In a guide unit for a 50 mm ISO 15552 cylinder, this fixed part carries two sliding 20 mm rods. Datum: front face, on the cylinder's axis.

- The cylinder cap, up to 70 mm square, seats 71 behind the datum: 40 spigot, four M8 x 30 cap screws on a 46.5 square, 12 to 15 into the cap, fitted from the front.
- A coupling stem ends 28 behind the datum and needs spanner access.
- Rods 52 either side of the axis, each in two 28 x 30 ball bushings (K7), centred 20.8 and 119.2 behind the datum. Outside each: snap ring (groove 28.8 x 1.3), then 28 x 4 wiper.
- Machine holes, centred 70 behind the datum: wide faces M8 on 46.5 x 85, 6 H7 dowels 119 apart; narrow faces M8 on a 46.5 square, dowels 46.5 apart.
- Thrust 1,960 N.
- At most 155 x 80 across.
- 1,000 a year.

The cap and the coupling both need room between the rods, from opposite ends, so the body becomes an H. Its legs stand 71 mm apart, which clears a 70 mm cap. Each leg is 33 mm wide and leaves 2.5 mm of wall round a bushing, 2.1 mm at the snap ring groove.

The front pocket is 30 mm deep and open at the sides, so a spanner reaches the end of the stem, and the other 41 mm is web. Counterbores 25 deep leave 16 mm under the screw heads, so the M8 x 30 screws reach 14 mm into the cap.

Each leg is bored through at 27.99 mm, so both seats are cut in one pass and lie in line. The wiper seats are wider, 28.04, and guide the bushings in.

The H is the same through all 70 mm of thickness, so a thousand a year take 70 m of profile, about 2.3 tonnes. That is enough for an extrusion die of its own, and milling the pockets out of flat bar would turn 1.3 kg a piece into chips. So I have the H extruded in aluminium with an allowance for milling, saw it, mill it to size and anodise it. The wide-face dowel holes stop at 7 mm, which keeps 1 mm of wall to the narrow-face ones.

The model, in CadQuery:

```python
"""Body. X along the rods, Z from rod to rod, origin in the middle."""

import math
import cadquery as cq

TAP_DRILL = {6: 5, 8: 6.8, 10: 8.5, 16: 14.5}
CLEARANCE = {6: 6.6, 8: 9, 10: 11}
DRILL_POINT = 140
TAP_ROOM = 3  # drilled below a blind thread
LEAD_IN = 0.5  # on bores, seats and spigots
BREAK = 0.3  # on small holes and handled edges
DOWEL_D, DOWEL_DEPTH = 6, 10  # H7, for ISO 2338 pins
DOWEL_DRILL, REAM_ROOM = 5.8, 0.7  # drilled with a flat bottom
SQUARE = 46.5
SPIGOT_D = 40
CYLINDER_SCREW = 8
CYLINDER_CBORE_D, CYLINDER_CBORE_DEPTH = 14, 25  # a seated screw reaches 14 into the 16 deep holes of the cylinder's cap
BODY_L, BODY_T, BODY_H = 140, 70, 137
GAP = 71
LEG = (BODY_H - GAP) / 2
LEG_SPAN = GAP + LEG
FRONT_POCKET, WEB = 30, 41
REAR_POCKET = BODY_L - FRONT_POCKET - WEB
END_CHAMFER, EDGE_CHAMFER = 1, 0.5
FIX_THREAD, FIX_DEPTH = 8, 16
FIX_SPAN, DOWEL_SPAN = 85, 119
WIDE_DOWEL_DEPTH = 7  # leaves a wall of 1 to the dowel holes of the narrow sides
ROD_SPAN = 104
BUSH_D = 28
WIPER_L = 4
WIPER_SUNK = 0.5
BUSH_PRESS = 0.01
BORE_D = BUSH_D - BUSH_PRESS
GROOVE_D, GROOVE_W = 28.8, 1.3  # the seats ease by 0.02 at 80 C, so the snap rings hold the bushings endwise
WIPER_BORE = BUSH_D + 0.04
WIPER_SEAT = WIPER_SUNK + WIPER_L
BUSH_SUNK = WIPER_SEAT + GROOVE_W  # set by the mandrel, whose collar stops on the leg's end
FRONT = BODY_L / 2
WEB_FRONT = FRONT - FRONT_POCKET
WEB_REAR = WEB_FRONT - WEB


def corners(a, b):
    return [(-a / 2, -b / 2), (a / 2, -b / 2), (a / 2, b / 2), (-a / 2, b / 2)]


def pair(span):
    return [(0, -span / 2), (0, span / 2)]


SQUARE_HOLES = corners(SQUARE, SQUARE)
WIDE_HOLES, WIDE_DOWELS = corners(SQUARE, FIX_SPAN), pair(DOWEL_SPAN)
NARROW_DOWELS = pair(SQUARE)
ROD_HOLES = pair(ROD_SPAN)


def point_length(d):
    return d / 2 / math.tan(math.radians(DRILL_POINT / 2))


def across(x, way):
    """The plane square to the rods at x that looks along way, with its y from rod to rod."""
    return cq.Plane(origin=(x, 0, 0), xDir=(0, 1, 0), normal=(way, 0, 0))


def stepped_hole(*steps, mouth=BREAK, pointed=False):
    """The room of a hole below z = 0: (diameter, depth) steps under a chamfered mouth."""
    outline, top = [(0, 0), (steps[0][0] / 2 + mouth, 0)], mouth
    for d, depth in steps:
        outline += [(d / 2, -top), (d / 2, -depth)]
        top = depth
    outline.append((0, -top - (point_length(steps[-1][0]) if pointed else 0)))
    return cq.Workplane("XZ").polyline(outline).close().revolve(360, (0, 0, 0), (0, 1, 0)).val()


def tapped_hole(d, depth):
    return stepped_hole((d, depth), (TAP_DRILL[d], depth + TAP_ROOM), pointed=True)


def dowel_hole(depth):
    return stepped_hole((DOWEL_D, depth), (DOWEL_DRILL, depth + REAM_ROOM))


wide = [cq.Plane((0, way * BODY_T / 2, 0), (1, 0, 0), (0, way, 0)) for way in (-1, 1)]
narrow = [cq.Plane((0, 0, way * BODY_H / 2), (1, 0, 0), (0, 0, way)) for way in (1, -1)]
ends = [across(way * FRONT, way) for way in (1, -1)]
web_sides = [across(WEB_FRONT, 1), across(WEB_REAR, -1)]
fixing = tapped_hole(FIX_THREAD, FIX_DEPTH)
seat = stepped_hole((WIPER_BORE, WIPER_SEAT), (GROOVE_D, BUSH_SUNK), (BORE_D, BODY_L), mouth=LEAD_IN)
holes = [
    # Spigot bore, with a lead-in at each mouth
    (web_sides, [(0, 0)], stepped_hole((SPIGOT_D, WEB), mouth=LEAD_IN)),
    # Bushing bores with their grooves, and fixing, dowel and cylinder screw holes
    (ends, ROD_HOLES, seat),
    (wide, WIDE_HOLES, fixing),
    (wide, WIDE_DOWELS, dowel_hole(WIDE_DOWEL_DEPTH)),
    (narrow, SQUARE_HOLES, fixing),
    (narrow, NARROW_DOWELS, dowel_hole(DOWEL_DEPTH)),
    (web_sides[:1], SQUARE_HOLES, stepped_hole((CYLINDER_CBORE_D, CYLINDER_CBORE_DEPTH))),
    (web_sides[1:], SQUARE_HOLES, stepped_hole((CLEARANCE[CYLINDER_SCREW], WEB))),
]

front_pocket = cq.Workplane(origin=(WEB_FRONT, 0, 0)).box(
    FRONT_POCKET, BODY_T, GAP, centered=(False, True, True)
)
rear_pocket = cq.Workplane(origin=(-FRONT, 0, 0)).box(
    REAR_POCKET, BODY_T, GAP, centered=(False, True, True)
)
body = cq.Workplane().box(BODY_L, BODY_T, BODY_H).cut(front_pocket).cut(rear_pocket)
web_edges = body.edges("|Z").filter(lambda e: WEB_REAR - 1 < e.Center().x < WEB_FRONT + 1)
body = body.edges("|X").add(web_edges).chamfer(EDGE_CHAMFER)

# The four leg ends are chamfered all round.
leg = cq.Workplane().box(BODY_L, BODY_T, LEG).edges("not |X").chamfer(END_CHAMFER)
legs = (
    cq.Workplane(origin=(WEB_REAR + WEB / 2, 0, 0))
    .box(WEB + 2 * END_CHAMFER, BODY_T, GAP)
    .union(leg.translate((0, 0, LEG_SPAN / 2)))
    .union(leg.translate((0, 0, -LEG_SPAN / 2)))
)
body = body.intersect(legs)

for faces, pattern, hole in holes:
    for face in faces:
        body = body.cut(
            cq.Workplane(face).pushPoints(pattern).eachpoint(lambda loc: hole.moved(loc), True)
        )

result = body
```
